A sheet-metal collar stands on top of a machine cabinet and holds push buttons and the foot of a bellows. Design the piece that carries it. The collar is 522 × 452 mm outside with 30 mm corners and a 1.5 mm wall, and its lower edge lies 12 mm above the cabinet's flat 2 mm top plate. That plate has an opening of 434 × 384 mm, through which a welder reaches the inside. This piece sees hand pressure on the buttons and must look tidy from outside. Yearly need: 300.

The collar's thin edge needs something wider to stand on, and all welding should stay inside. I make a band from 3 mm S235, 12 mm high and 521 × 451 mm outside.

Set in by 0.5 mm all round, it leaves an even shadow line under the collar, which hides small errors between two rolled parts. Flush faces would show every one. Inside, the thicker wall projects 2 mm past the collar's, and that ledge takes the stitch welds.

It is a laser-cut strip, rolled at four corners of 29.5 mm outside radius, with its ends meeting at the rear in a 0.4 mm root gap. A ring cut whole from plate would waste nearly all of its blank. There are no holes; the band is welded to the top plate below and the collar above.

The part in OpenSCAD (millimetres):

```openscad
// Collar plinth. Heights count from the floor: the band stands on the top plate's upper face, at z = 446. The rear is toward +Y.

$fn = 96;

SHEET = 1.5;
PLATE = 2;
SEAM = 0.4;  // root gap of a rolled band
DECK_Z = 444;
CABINET_TOP_Z = DECK_Z + PLATE;
COLLAR = [522, 452, 30];
// the band under the collar; their seam runs all round
PLINTH_T = 3;
PLINTH_H = 12;
PLINTH_INSET = 0.5;
PLINTH = [COLLAR[0] - 2 * PLINTH_INSET, COLLAR[1] - 2 * PLINTH_INSET, COLLAR[2] - PLINTH_INSET];

module rounded_rectangle(width, depth, radius) {
    offset(r = radius)
        square([width - 2 * radius, depth - 2 * radius], center = true);
}

// The plan of a rolled band, with its seam at the rear.
module band(size, thickness = SHEET) {
    width = size[0];
    depth = size[1];
    radius = size[2];
    difference() {
        rounded_rectangle(width, depth, radius);
        rounded_rectangle(width - 2 * thickness, depth - 2 * thickness, radius - thickness);
        translate([0, depth / 2])
            square([SEAM, 4 * thickness], center = true);
    }
}

translate([0, 0, CABINET_TOP_Z])
    linear_extrude(height = PLINTH_H)
        band(PLINTH, PLINTH_T);
```
